Under a robot's floor, this part closes the front bumper and guides it. Datum: robot's centre, on the floor; +y ahead.

The bumper's lower edge, radius 173 to 175, lies at z 11.8 from y -13 forward; from y 158 it rises at 25 degrees. Its screw bosses end at z 62 at (±159.7, 9) and (±58, 149).

The chassis floor, z 12 to 14, has a slot under each boss: 14 wide, back wall 9.5 behind the boss's axis, front end a 90 degree V rounded to 5.1 about a point 0.2 behind that axis. The bumper moves 4 back and 1.9 sideways, guided by these slots. Springs push forward with 1.3 N at each side slot, z 16.6.

Screw heads, 5.5 across, hang 2.4 below the floor at (±97.2, 127.7). The nose meets sills 15 high, and knocks reach 30 N. Stay above z 9. 30,000 a year.

The strip rubs on sills and takes knocks, and it joins a thin band to four tall posts. That is a job for one moulding in tough PC-ABS.

The band is 2 mm thick and about 10 mm wide, under the bumper's edge. Ahead of y 158 it rises at 25 degrees with that edge. Its tip is then 17.7 mm up, so a 15 mm sill meets the slope and not a square face.

The posts are 9.8 mm across, which fits the V's 5.1 mm rounding. The springs push them into the V, and this centres the bumper. A knock from the side slides them along the V's flanks and so backward. They are hollow, with 1.4 mm walls, and a screw goes up inside each to a 2 mm seat under the bumper's boss.

A low rib just inside the bumper's edge leads side knocks into the posts' feet. Two notches clear the screw heads when the strip moves back.

CAD program (CadQuery, mm):

```python
"""Bumper strip. Closes the bumper under the floor, and is the nose's ramp; its four posts float in the floor's slots"""

import math
import cadquery as cq

WALL = 2
DRAFT = 0.6
CLEAR = 3.2
BODY_R = 175
BELLY_Z = 12
FLOOR_Z = 14
SEAM_Y = -18
BUMPER_TRAVEL = 4
BUMPER_Y = SEAM_Y + BUMPER_TRAVEL + 1
BUMPER_FLOAT = 1.9
STRAKE_R = 176.4
NOSE_RAMP, RAMP_Y = 25, 158  # the underside rises toward the nose, and rides up a sill
CASE_EARS = [(31.2, -17.8), (31.2, 17.8)]
BRUSH = (112, 95)
BRUSH_HEADING = 144
BUMPER_POSTS, POST_TOP, POST_D = [(-159.7, 9), (159.7, 9), (-58, 149), (58, 149)], 62, 9.8


def polar(r, angle, x=0, y=0):
    return x + r * math.cos(math.radians(angle)), y + r * math.sin(math.radians(angle))


def level(z):
    return cq.Workplane("XY", origin=(0, 0, z))


def hull(plane, a, ra, b, rb):
    """Two circles and their outer tangents."""
    way = math.degrees(math.atan2(b[1] - a[1], b[0] - a[0]))
    side = math.degrees(math.acos((ra - rb) / math.dist(a, b)))
    return (
        plane.moveTo(*polar(ra, way + side, *a))
        .threePointArc(polar(ra, way + 180, *a), polar(ra, way - side, *a))
        .lineTo(*polar(rb, way - side, *b))
        .threePointArc(polar(rb, way, *b), polar(rb, way + side, *b))
        .close()
    )


def turned(*profile):
    """A profile of (radius, z) revolved about the z axis."""
    return cq.Workplane("XZ").polyline(profile).close().revolve(360, (0, 0, 0), (0, 1, 0))


def both_sides(places):
    return [(side * x, y) for side in (-1, 1) for x, y in places]


def beside(x, y, heading):
    """The screw ears of a gear case whose output stands at x, y."""
    return [polar(math.hypot(u, v), heading + math.degrees(math.atan2(v, u)), x, y) for u, v in CASE_EARS]


BRUSH_SCREWS = both_sides(beside(*BRUSH, BRUSH_HEADING))

BUMPER_Z = BELLY_Z - 0.2
low = BUMPER_Z - WALL

bumper_side = (
    cq.Workplane("XY")
    .center(0, (BUMPER_Y + 200) / 2)
    .rect(400, 200 - BUMPER_Y)
    .extrude(90, taper=DRAFT)
)
body = turned((164.7, low), (BODY_R, low), (BODY_R, 24), (164.7, 24)).intersect(bumper_side)

for x, y in BUMPER_POSTS:
    body = body.union(hull(level(low), (x, y), 6.5, (x * 1.04, y * 1.04), 7.5).extrude(24 - low))
body = body.union(
    level(low).center(0, (161.5 + 170) / 2).rect(50, 170 - 161.5).extrude(24 - low).edges("|Z").fillet(2)
)

# a sheet which turns up toward the nose at RAMP_Y
rise = (STRAKE_R - RAMP_Y) * math.tan(math.radians(NOSE_RAMP))
sheet = (
    cq.Workplane("YZ")
    .polyline([
        (-260, low), (RAMP_Y, low), (STRAKE_R, low + rise),
        (STRAKE_R, BUMPER_Z + rise), (RAMP_Y, BUMPER_Z), (-260, BUMPER_Z),
    ])
    .close()
    .extrude(260, both=True)
)
body = body.intersect(sheet)

# leads a knock from the side into the posts' feet
lip = turned((171.7, BUMPER_Z), (172.9, BUMPER_Z), (172.85, FLOOR_Z + 1), (171.8, FLOOR_Z + 1)).intersect(
    level(low).center(0, (BUMPER_Y + 1 + 20) / 2).rect(400, 20 - (BUMPER_Y + 1)).extrude(30 - low, taper=DRAFT)
)
body = body.union(lip)

notches = (
    level(low)
    .pushPoints([(x, y + BUMPER_TRAVEL / 2) for x, y in BRUSH_SCREWS if y > BRUSH[1] + 20])
    .rect(2 * (BUMPER_FLOAT + 3.2), BUMPER_TRAVEL + 2 * 3.2)
    .extrude(WALL)
    .edges("|Z")
    .fillet(3.1)
)
body = body.cut(notches)

posts = level(BUMPER_Z).pushPoints(BUMPER_POSTS).circle(POST_D / 2).extrude(POST_TOP - BUMPER_Z, taper=DRAFT)
bores = level(low).pushPoints(BUMPER_POSTS).circle(POST_D / 2 - 1.4).extrude(POST_TOP - WALL - low, taper=DRAFT)
screws = level(POST_TOP - WALL).pushPoints(BUMPER_POSTS).circle(CLEAR / 2).extrude(WALL)

result = body.union(posts).cut(bores).cut(screws)
```
